The motor of a tiny solar car drives its rear axle through this pinion. Lengths are from the front face of the motor.

- Shaft: smooth steel, 0.8 mm diameter, ends at 3.0 mm. It has no flat, and the pinion must never slip on it.
- The pinion may start at 1.3 mm, beyond a chassis wall. A tyre turns past, at 4.2 mm when it is closest.
- Mating gear: acetal, module 0.3, 20 degrees, 19 teeth, profile shift -0.25, teeth thinned by 0.06 mm, tips 6.3 mm across. Its teeth span 1.6 to 3.1 mm, and can shift 0.5 mm toward the motor and 0.3 mm away from it.
- Centres: 4.4 mm, with play from 4.3 to 4.5.
- Ratio: 1.9 to 1.
- Stalled motor torque: 0.045 mN m.
- Up to 60 °C; 300,000 a year, so bore sizes will vary by 0.03 mm either way.

A ratio of 1.9 against 19 teeth means 10 teeth here. So few would be weak at the foot, so the profile is shifted by +0.25, which thickens them. The tips are 3.75 mm across and the roots 2.15 mm.

The smooth shaft leaves only the press fit to carry torque. The bore is 0.75 mm, and with its spread of 0.03 mm the fit is always between 0.02 and 0.08 mm tight. At the tight end the bore stretches by 0.08 / 0.72 = 11%. PA6 stands that, where acetal could crack; it also runs well on the acetal gear. At the roots 0.7 mm of wall surrounds the bore.

The bore is blind and 1.7 mm deep, so the shaft bottoms in it and sets the pinion's place at 1.3 mm. With a 0.7 mm end the pinion is 2.4 mm long and reaches 3.7 mm. The gear's teeth wander between 1.1 and 3.4 mm, so at least 1.3 mm of their 1.5 mm width stays on it, and the tyre is still 0.5 mm away.

The model, in build123d:

```python
"""Pinion. Its open end lies on z = 0, which is 1.3 mm from the motor's front face, and +z points away from the motor."""

import math
from build123d import *

AXLE_D = 1.2
BEARING_D = AXLE_D + 0.2  # running fit
END_FLOAT = 0.3  # at each end of an axle
BORE_LEAD = 0.15
MODULE, PRESSURE_ANGLE = 0.3, 20
PINION_TEETH, GEAR_TEETH = 10, 19
SHIFT = 0.25  # plus on the pinion, minus on the gear
PINION_THINNING = 0.02
PINION_TIP_D, GEAR_TIP_D, ROOT_R, TIP_CLEARANCE = 3.75, 6.3, 0.3 * MODULE, 0.25 * MODULE
PINION_UNDERCUT = 8  # degrees; below the base circle its flanks make way for the gear's tips
PINION_END = 0.7  # its bore is blind, and the shaft bottoms in it
MESH_ROOM = 0.05  # half of what the axle can rise in its bearings
CENTRES = MODULE * (PINION_TEETH + GEAR_TEETH) / 2 + MESH_ROOM
ROOT_ROOM = CENTRES - (BEARING_D - AXLE_D) / 2 - TIP_CLEARANCE  # a root's radius and the other wheel's tip radius together
MOTOR_L = 10  # with its cap
MOTOR_SHAFT_D = 0.8
MOTOR_SHAFT_L = 3
PINION_PRESS = 0.05
PINION_BORE = MOTOR_SHAFT_D - PINION_PRESS  # press fit on the 0.8 mm motor shaft
BEARING_WALL = 0.8  # each of the two chassis walls that the motor lies between
PAN_W = 13.6
MOTOR_FLOAT = 0.2  # lengthwise, between these two walls
MOTOR_BACK_Y = BEARING_WALL - PAN_W / 2
MOTOR_FACE_Y = MOTOR_BACK_Y + MOTOR_L
CRADLE_L = MOTOR_L + MOTOR_FLOAT
STOP_Y = MOTOR_BACK_Y + CRADLE_L
RIGHT_CHEEK_Y = STOP_Y + BEARING_WALL
PINION_Y = RIGHT_CHEEK_Y + END_FLOAT
PINION_GRIP = MOTOR_FACE_Y + MOTOR_SHAFT_L - PINION_Y
PINION_W = PINION_GRIP + PINION_END
ON_BASE = (Align.CENTER, Align.CENTER, Align.MIN)


def circles(part, diameter):
    return part.edges().filter_by(GeomType.CIRCLE).filter_by(lambda edge: math.isclose(2 * edge.radius, diameter, abs_tol=1e-4))


def spur_outline(teeth, shift, thinning, tip_d, root_r, undercut=0):
    """Involute teeth with rounded roots, the first one on +x."""
    alpha = math.radians(PRESSURE_ANGLE)
    pitch_r = MODULE * teeth / 2
    base_r, tip_r = pitch_r * math.cos(alpha), tip_d / 2
    thickness = MODULE * (math.pi / 2 + 2 * shift * math.tan(alpha)) - thinning

    def flank(r, side):
        pressure = math.acos(min(base_r / r, 1))
        angle = side * (thickness / (2 * pitch_r) + math.tan(alpha) - alpha - math.tan(pressure) + pressure)
        return r * math.cos(angle), r * math.sin(angle)

    radii = [base_r + (tip_r - base_r) * (k / 5) ** 2 for k in range(6)]
    foot_x, foot_y = flank(base_r, 1)
    apex = (foot_x - foot_y / math.tan(math.atan2(foot_y, foot_x) + math.radians(undercut)), 0)
    with BuildSketch() as tooth:
        with BuildLine():
            for side in (-1, 1):
                Line(apex, flank(base_r, side))
                Spline(*[flank(r, side) for r in radii])
            ThreePointArc(flank(tip_r, -1), (tip_r, 0), flank(tip_r, 1))
        make_face()
    with BuildSketch() as outline:
        Circle(root_r)
        with PolarLocations(0, teeth):
            add(tooth.sketch)
        fillet(outline.vertices().filter_by(lambda corner: math.isclose(math.hypot(corner.X, corner.Y), root_r, abs_tol=1e-4)), ROOT_R)
    return outline.sketch


outline = spur_outline(PINION_TEETH, SHIFT, PINION_THINNING, PINION_TIP_D, ROOT_ROOM - GEAR_TIP_D / 2, PINION_UNDERCUT)
with BuildPart() as pinion:
    extrude(outline, amount=PINION_W)
    Cylinder(PINION_BORE / 2, PINION_GRIP, align=ON_BASE, mode=Mode.SUBTRACT)
    chamfer(circles(pinion, PINION_BORE).sort_by(Axis.Z)[0], BORE_LEAD)

result = pinion.part
```
